Inside a linear strut this part carries the ball nut, keeps it from turning and guides it. Datum: the nut's lower face, z towards the rod.

- Nut: Ø14 × 12 mm, with a keyway on the +y side round z = 4.7.
- Rod foot: external thread M18 × 1 from z = 9.3. It presses on the nut's upper face. Its spanner flats begin at z = 13.5 and must stay free.
- Barrel: aluminium, bore Ø22. On the -x side it has a groove 4.05 mm wide, out to 13 mm radius, for a 4 × 4 × 8 key centred at z = 3.7.
- Magnet, Ø3 × 2, facing +x at z = 4.5, below the surface.
- Lower stop: a flat ring, Ø13.5 inside, at z = -15 in mid stroke. Travel down to it is 13.5 mm.
- Screw: Ø8, through the middle.
- 500 N either way, 1.5 mm/s, greased.
- 120 needed yearly.

The piston slides in an aluminium bore for its whole life, so I make it of phosphor bronze. Nut seat, thread and sliding diameter are turned in one chucking, so the nut runs true to the barrel.

The outside is Ø21.94, 0.06 mm under the bore, and 15 mm long for guidance. The nut sits in a Ø14.02 seat against a 1.5 mm lip, and the rod's foot clamps it there. That lip also puts the lower face exactly at the stop after 13.5 mm. Under a 500 N pull the lip carries about 9 MPa.

The M18 thread is 3.5 mm long and ends level with the start of the rod's flats.

The key's pocket is 3.97 mm wide, a press fit for the 4 mm key, and 1.8 mm of bronze is left behind it. Opposite, a Ø3.05 pocket takes the magnet 0.4 mm below the surface. An M3 set screw reaches into the nut's keyway.

The part in CadQuery (millimetres):

```python
"""Piston, in mid stroke. The nut's lower face lies at z = NUT_Z = 136.5 here, not at 0; z runs towards the rod."""

import cadquery as cq

STROKE, OVERTRAVEL = 12.5, 1  # each way; the limit switches trip halfway through the overtravel
TRAVEL = STROKE + OVERTRAVEL
BORE_D = 22
BEARING = (6, 17, 6)
BEARING_Z = 106.5
COLLAR_Z = BEARING_Z + 2 * BEARING[2]
LOCK_RECESS = 1
LOCK_ROOF = 3
LOCK_Z = (COLLAR_Z - LOCK_RECESS, COLLAR_Z + LOCK_ROOF)
NUT_D = 14
PISTON_L, PISTON_LIP, PISTON_HOLE_D, PISTON_SEAT_L, PISTON_RELIEF, PISTON_M, SLIDE_PLAY, PILOT_PLAY = 15, 1.5, 10.5, 10, 1.5, 18, 0.06, 0.02
PISTON_Z = LOCK_Z[1] + TRAVEL
NUT_Z = PISTON_Z + PISTON_LIP
KEY_W = 4
KEY_SEAT = (8.1, 3.97)
KEY_FLOOR = 8.8
KEY_Z = PISTON_Z + 5.2
MAGNET_D, MAGNET_H, MAGNET_FLOOR, MAGNET_Z = 3, 2, 8.6, PISTON_Z + 6


def turned(points):
    """Revolves an outline of (radius, z) about z."""
    return cq.Workplane("XZ").polyline(points).close().revolve(360, (0, 0, 0), (0, 1, 0))


low, high, r = PISTON_Z, PISTON_Z + PISTON_L, (BORE_D - SLIDE_PLAY) / 2
seat, step, thread = (NUT_D + PILOT_PLAY) / 2, PISTON_Z + PISTON_SEAT_L, PISTON_M / 2
piston = turned([(PISTON_HOLE_D / 2, low), (r - 0.5, low), (r, low + 0.5), (r, high - 0.5), (r - 0.5, high), (thread, high), (thread, step + PISTON_RELIEF), (thread + 0.2, step + PISTON_RELIEF),
                 (thread + 0.2, step), (seat + 0.3, step), (seat, step - 0.3), (seat, NUT_Z), (PISTON_HOLE_D / 2, NUT_Z)])
key_seat = cq.Workplane("YZ", origin=(-KEY_FLOOR, 0, KEY_Z)).slot2D(*KEY_SEAT, angle=90).extrude(-KEY_W)
magnet = cq.Workplane("YZ", origin=(MAGNET_FLOOR, 0, MAGNET_Z)).circle(MAGNET_D / 2 + 0.025).extrude(2 * MAGNET_H)
screw = cq.Workplane("XZ", origin=(0, 0, KEY_Z)).circle(1.5).extrude(-BORE_D)  # a set screw in the ball nut's keyway

result = piston.cut(key_seat).cut(magnet).cut(screw)
```
